Service staff set a robot's shoulder joint to its rough zero by eye, and need a mark on the moving arm to line up with a fixed pointer. Sizes are from the arm's middle plane (sideways) and the shoulder axis (up). The arm offers a flat pad from 35 to 49 mm sideways and 18 to 90 mm up, with M4 threads at 42 mm sideways, 28 and 80 mm up. The pointer's tip is 79 mm sideways and 54 mm up, and its front face stands 3 mm proud of the pad. The mark passes it on every swing and must stay 2 mm clear. It should show half a degree at about 105 mm radius, in a dusty welding shop. One per robot, 1,000 a year.

Half a degree at 105 mm is 0.9 mm along the arc. With the notch 54 mm up, it stands about 90 mm in front of the axis, so 0.8 mm of that shows as a rise or fall on the plate's face, which the eye can judge against a sharp notch. A flat plate is enough, so I laser-cut it from 3 mm mild steel and paint it against rust. At 3 mm its face is flush with the pointer's, so there is no error from looking at a slant.

The plate lies on the pad and reaches out to 76.5 mm, which leaves 2.5 mm to the pointer. It is 40.5 × 80 mm. A V notch, 5 mm deep and 5 mm wide at the edge, has its point at the pointer's height, 54 mm up. Two 4.5 mm holes match the threads, 52 mm apart, so the plate can't turn. Their play shifts the notch by 0.4 mm at most, against 0.8.

The model, in build123d:

```python
"""Calibration mark."""

import math
from build123d import *

CLEAR = {3: 3.4, 4: 4.5, 5: 5.5, 6: 6.6, 8: 9, 10: 11, 15: 17, 16: 18}
SUBTRACT = Mode.SUBTRACT


def polar(r, angle, about=(0, 0)):
    return about[0] + r * math.cos(math.radians(angle)), about[1] + r * math.sin(math.radians(angle))


def oblong(u0, u1, v0, v1, r):
    return [(u1 - r, v1 - r, r), (u0 + r, v1 - r, r), (u0 + r, v0 + r, r), (u1 - r, v0 + r, r)]


def outline(arcs):
    """A sketch drawn anticlockwise round the arcs (u, v, r) and their tangents; r is 0 at a corner, negative in a hollow."""
    runs = []
    for (u0, v0, r0), (u1, v1, r1) in zip(arcs, arcs[1:] + arcs[:1]):
        if len(arcs) > 1:
            normal = math.degrees(math.atan2(v1 - v0, u1 - u0) - math.acos((r0 - r1) / math.hypot(u1 - u0, v1 - v0)))
            runs.append((polar(r0, normal, (u0, v0)), polar(r1, normal, (u1, v1)), normal))
    with BuildSketch() as sketch:
        if len(arcs) == 1:
            with Locations(arcs[0][:2]):
                Circle(arcs[0][2])
        else:
            with BuildLine():
                for (u, v, r), before, after in zip(arcs, runs[-1:] + runs, runs):
                    if r:
                        turn = (after[2] - before[2]) % 360 - (360 if r < 0 else 0)
                        ThreePointArc(before[1], polar(r, before[2] + turn / 2, (u, v)), after[0])
                    Line(after[0], after[1])
            make_face()
    return sketch.sketch.face()


def sharp(*points):
    return [(u, v, 0) for u, v in points]


def pierced(at, d):
    with Locations(*at):
        Hole(d / 2)


SHOULDER_BUFFER_W = 24
CASE_LUG_Y = 52.5
LUG_Y = CASE_LUG_Y + SHOULDER_BUFFER_W
MARK_Z = 54
MARK_T = 3
MARK_SCREWS = [(42, 28), (42, 80)]

with BuildPart() as mark:
    extrude(outline(oblong(36, LUG_Y, 12, 92, 2)), MARK_T)
    extrude(outline(sharp((LUG_Y - 5, MARK_Z), (LUG_Y + 1, MARK_Z - 3), (LUG_Y + 1, MARK_Z + 3))), MARK_T, mode=SUBTRACT)  # witness notch
    pierced(MARK_SCREWS, CLEAR[4])

result = mark.part
```
